The middle stage of a telescopic camera column is a box that rides on one set of rails and carries the next. Needed: its front wall, 40 a year.

Datum: column axis at the foot plate's upper face; x forward, z up.

- Four guide runners behind it, with faces at x = 78, centred at y = ±35, z = 15 and 75. Each has two M5 threads, 7 mm deep, 16 mm either side of its centre in y.
- In front, one rail 20 mm wide on y = 0, seated at x = 92. M5 screws at 60 mm pitch from z = 22.5, eight in all. Its runners, 42 mm wide, pass from x = 96.6 outwards.
- Foot plate at z = 0: 6.6 mm holes at x = 85.5, y = ±35. Head plate at z = 471: the same x, y = ±22.
- Side plates bear at y = ±58; 6.6 mm holes at x = 85.5, z = 52, 172, 292 and 412.
- A front runner can pull or push with 4 kN.

Everything here is held by threads or heads within one plate, so its thickness comes first. At 15 mm, the M6 threads in the edges keep 4.5 mm on each side. Under the rail seat 14 mm remains: 4 kN in the middle of the 116 mm width, spread over 100 mm of height, gives 116,000 / 3,267 = 36 MPa. That suits 6061-T6, sawn from flat bar.

The plate is milled square to 116 x 471 mm. The seat for the front rail is 1 mm deep, 20.1 mm wide and runs the full height, so the cutter passes straight through.

Eight M5 screws hold the runners from the front. Their heads are countersunk, because the next stage's runners pass over them. The countersinks end 3.3 mm short of the rail seat. All holes are drilled in a jig after milling.

CAD program (FreeCAD, mm):

```python
"""Mast front. Here forward is -x, and the foot plate's upper face is at z = 44."""

import FreeCAD as App
import Part
from FreeCAD import Vector

UP = Vector(0, 0, 1)
DOWN = Vector(0, 0, -1)
UNC = 9.525  # 3/8-16 UNC, the ISO 1222 camera screw
PITCH = {3: 0.5, 4: 0.7, 5: 0.8, 6: 1, 8: 1.25, 10: 1.5, UNC: 25.4 / 16}
CORE = {3: 2.5, 4: 3.3, 5: 4.2, 6: 5, 8: 6.8, 10: 8.5, UNC: 8}
CLEARANCE = {3: 3.4, 4: 4.5, 5: 5.5, 6: 6.6, 8: 9, 10: 11, UNC: 10.5}
SINK = 2.24  # ISO 10642 head diameter over thread diameter


def both_sides(points):
    return [(x, side * y) for x, y in points for side in (1, -1)]


def corners(x, y):
    return both_sides([(x, y), (-x, y)])


PLATE = 10
FOOT_Z = 34
MIDDLE_HEAD_Z = 515
RAIL = (480, 20, 15.5)
RAIL_SEAT = 20.1
RAIL_HOLES = [(25 + 60 * k, 0) for k in range(8)]
RUNNER, RUNNER_HOLES, RUNNER_PLACES = (50, 42, 28), both_sides([(0, 16)]), (25.5, 85.5)  # along the rail; 145 kg and 250 N at the pan bar put 4 kN on one
FIXED_RAILS, FIXED_RAIL_X, FIXED_RAIL_Z = {1: (0,), -1: (-35, 35)}, 50, 33.5  # their y on the rear (1) and the front (-1) face
MIDDLE_RAILS, MIDDLE_RAIL_X, MIDDLE_RAIL_Z = {1: (-45, 45), -1: (0,)}, 92, 41.5
WALL_T = 15
WALL_HALF = 58
SIDE_SCREW_Z = (96, 216, 336, 456)
WALL_IN = FIXED_RAIL_X + RUNNER[2]
WALL_X = WALL_IN + WALL_T / 2
WALL_FOOT_SCREWS, WALL_HEAD_SCREWS = corners(WALL_X, 35), corners(WALL_X, 22)


def spot(point, way=UP):
    """A place whose z axis points the given way."""
    return App.Placement(Vector(*point), App.Rotation(UP, way))


def spots(points, z, way=UP, about=(0, 0)):
    return [spot((about[0] + x, about[1] + y, z), way) for x, y in points]


def cut_at(shape, tool, places):
    return shape.cut([tool.transformed(p.toMatrix()) for p in places])


def drill(shape, diameter, places, depth):
    return cut_at(shape, Part.makeCylinder(diameter / 2, depth, Vector(0, 0, -depth)), places)


def clear(shape, size, places, depth):
    return drill(shape, CLEARANCE[size], places, depth)


def countersink(shape, size, places, depth):
    shape = clear(shape, size, places, depth)
    height = size * (SINK - 1) / 2
    return cut_at(shape, Part.makeCone(size / 2, size * SINK / 2, height, Vector(0, 0, -height)), places)


def tap(shape, size, places, depth):
    """A thread right through."""
    return drill(shape, size, places, depth)


def tap_blind(shape, size, places, depth):
    """A thread of that depth in a hole drilled three pitches deeper."""
    core, end = CORE[size] / 2, depth + 3 * PITCH[size]
    thread = Part.makeCylinder(size / 2, depth, Vector(0, 0, -depth))
    hole = Part.makeCylinder(core, end - depth, Vector(0, 0, -end))
    tip = Part.makeCone(0, core, 0.6 * core, Vector(0, 0, -end - 0.6 * core))
    return cut_at(shape, thread.fuse(hole).fuse(tip), places)


def rail_frames(rails, x, z, only=None):
    """The foot of each rail's seat, with x up the rail and z out of the mast; only picks the rear (1) or the front (-1) ones."""
    return [
        App.Placement(Vector(side * x, y, z), App.Rotation(UP, Vector(0, -side, 0), Vector(side, 0, 0), "ZXY"))
        for side, ys in rails.items() for y in ys if only in (None, side)
    ]


def runner_screws(frames):
    """Their heads, on the outside of the wall or plate that the runners carry."""
    return [frame * p for frame in frames for along in RUNNER_PLACES for p in spots(RUNNER_HOLES, RUNNER[2] + WALL_T, UP, (along, 0))]


def fixed_rails(only=None):
    return rail_frames(FIXED_RAILS, FIXED_RAIL_X, FIXED_RAIL_Z, only)


def middle_rails(only=None):
    return rail_frames(MIDDLE_RAILS, MIDDLE_RAIL_X, MIDDLE_RAIL_Z, only)


def seat_rails(shape, frames, wall):
    seat = Part.makeBox(RAIL[0] + 40, RAIL_SEAT, wall, Vector(-20, -RAIL_SEAT / 2, 0))
    for frame in frames:
        shape = cut_at(shape, seat, [frame])
        shape = tap(shape, 5, [frame * p for p in spots(RAIL_HOLES, 0)], wall)
    return shape


def mast_screws(side, out):
    """Those of one side of the middle mast, into the edges of its two walls."""
    return [spot((s * WALL_X, side * (WALL_HALF + out), z), Vector(0, side, 0)) for s in (1, -1) for z in SIDE_SCREW_Z]


def mast_wall(side):
    """Rides on the fixed mast's runners, and backs the top stage's rails."""
    screws = spots(WALL_FOOT_SCREWS, FOOT_Z + PLATE, DOWN) + spots(WALL_HEAD_SCREWS, MIDDLE_HEAD_Z) + mast_screws(1, 0) + mast_screws(-1, 0)
    own = [p for p in screws if p.Base.x * side > 0]
    wall = Part.makeBox(
        WALL_T, 2 * WALL_HALF, MIDDLE_HEAD_Z - FOOT_Z - PLATE,
        Vector(side * WALL_X - WALL_T / 2, -WALL_HALF, FOOT_Z + PLATE),
    )
    wall = seat_rails(wall, middle_rails(side), WALL_T)
    wall = countersink(wall, 5, runner_screws(fixed_rails(side)), WALL_T)
    wall = tap_blind(wall, 6, own, 17)
    return wall.removeSplitter()


def make_mast_front():
    return mast_wall(-1)


result = make_mast_front()
Part.show(result)
```
